- Holds the cell of a plug-in battery for a toy quadcopter. A saddle closes it from above and serves as the handle.
- Datum, mm: craft's floor z = 0, bow −y, left +x.
- Cell: soft pouch, 8 × 42 × 25 high, 16.5 g. It swells with age and warms at 4.7 A. Double-sided tape holds it in the case.
- The case slides down into a tub centred on (0, 0.4): 11.7 × 45.5 inside at z = 48.15, 11.3 × 45.1 at its floor, z = 26.7.
- Saddle: underside at z = 59.2 over the case, with a pad down to z = 55.7 over the socket. The rider's clip passes through it at (1.1, 11.8) and ends at z = 53.8, over the cell. Four bosses end at z = 54, at (±7.6, −9.6) and (±7.6, 2.8), for 1.4 × 4 screws from below.
- Socket: body 3 × 6.4 at (−9.3, −3.6), passing down through z = 54, with a collar 3.8 × 7.2 × 1.65 that must be trapped there. Two 1.3 leads join it to the cell.
- Survives a 1 m drop of the 95 g craft.
- 100,000 a year, plus spares.

The tub and the cell leave little between them, so the walls are 1.1 mm of ABS, moulded with only 0.55° of draft. The outside is 11.4 × 45.2 mm at z = 54 and runs 0.2 mm clear of the tub on each side. Inside, the pouch has 0.7 mm to swell at the floor and 1.2 mm at its top edge.

The floor is plain. Holes in it would let out neither heat nor gas: the cell would stand on them, and the tub's floor lies only 0.2 mm below. Gas can leave only above the cell. The saddle leaves just the lowest 2.6 mm of the cut for the cell's leads open, and the socket's collar stands 1.65 mm high before it, so the opposite wall has a second such cut, 6.4 mm wide and from z = 54 up to the rim. There the 2.6 mm are clear, about 17 mm², and the gas goes on through the slits beside the saddle's latch; heat must pass mainly through the walls.

A 1 mm flange at z = 54 meets the saddle's bosses. The screws pass through it and reach 3 mm, about two diameters, into the bosses. The flange has a close opening for the socket's body, and the wider collar rests on top, so closing the saddle traps it. Above the flange, the wall is cut away beside the socket to pass the cell's leads.

The model, in CadQuery:

```python
"""Battery case."""

import math
import cadquery as cq

SIDES = (1, -1)
DRAFT = 1
SMALL_CLEAR_D = 1.7
PACK_Y, PACK_L, PACK_W, PACK_R, PACK_FOOT = 0.4, 45.2, 11.4, 1.6, 26.9
PACK_WALL = 1.1
PACK_DRAFT = 0.55
CELL_Z = PACK_FOOT + PACK_WALL
FLANGE_Z, FLANGE_T = 54, 1
FLANGE_PLAN = ((9.4, -11.5), (11.9, -8), (11.9, 0.7), (9.4, 1.2), (9.4, 4.6))
PACK_SCREWS = [(side * 7.6, y) for side in SIDES for y in (-9.6, 2.8)]
CONNECTOR_AT = (-9.3, -3.6)
CONNECTOR = (3, 6.4)
SEAT_Z, SEAT_T = 60.5, 1.3


def both_sides(half):
    """A whole outline from its +x half."""
    return [*half, *((-x, y) for x, y in reversed(half) if x)]


def drafted(center, size, start, end, by=0.0, draft=DRAFT):
    """An upright prism that narrows from z = start to z = end by its draft."""
    lean = (end - start) * math.tan(math.radians(draft))
    w, l = size
    return (
        cq.Workplane("XY", origin=(*center, start))
        .rect(w + 2 * by, l + 2 * by)
        .workplane(offset=end - start)
        .rect(w + 2 * (by - lean), l + 2 * (by - lean))
        .loft(ruled=True)
    )


def rounded(w, l, r):
    return cq.Sketch().rect(w, l).vertices().fillet(r)


def connector_room(start, end, by):
    """Round a connector's housing, widening from z = start to z = end."""
    return drafted(CONNECTOR_AT, CONNECTOR, start, end, by, -0.6)


def make_battery_case():
    """An open box, vented above the cell, with a flange that is screwed under the saddle."""
    y, lean = CONNECTOR_AT[1], (FLANGE_Z - CELL_Z) * math.tan(math.radians(PACK_DRAFT))
    waist = rounded(PACK_W, PACK_L, PACK_R)
    lower = (
        cq.Workplane("XY", origin=(0, PACK_Y, FLANGE_Z))
        .placeSketch(waist)
        .extrude(PACK_FOOT - FLANGE_Z, taper=PACK_DRAFT)
        .faces("<Z")
        .edges()
        .fillet(0.6)
    )
    upper = (
        cq.Workplane("XY", origin=(0, PACK_Y, FLANGE_Z))
        .placeSketch(waist)
        .extrude(SEAT_Z - SEAT_T - 0.05 - FLANGE_Z, taper=PACK_DRAFT)
    )
    flange = (
        cq.Workplane("XY", origin=(0, 0, FLANGE_Z - FLANGE_T))
        .polyline(both_sides(FLANGE_PLAN))
        .close()
        .extrude(FLANGE_T)
    )
    cavity = (
        cq.Workplane("XY", origin=(0, PACK_Y, CELL_Z))
        .placeSketch(rounded(PACK_W - 2 * (PACK_WALL + lean), PACK_L - 2 * (PACK_WALL + lean), PACK_R - PACK_WALL))
        .extrude(SEAT_Z - CELL_Z, taper=-PACK_DRAFT)
    )
    screws = (
        cq.Workplane("XY", origin=(0, 0, FLANGE_Z))
        .pushPoints(PACK_SCREWS)
        .circle(SMALL_CLEAR_D / 2)
        .extrude(-FLANGE_T)
    )
    return (
        lower.union(upper)
        .union(flange)
        .cut(cavity)
        .cut(screws)
        .cut(connector_room(FLANGE_Z - FLANGE_T, FLANGE_Z, 0.05))
        .cut(drafted((0, y), (13, CONNECTOR[1]), FLANGE_Z, SEAT_Z, draft=-DRAFT))  # through both walls: way for the cell's leads, and opposite for gas
    )


result = make_battery_case()
```
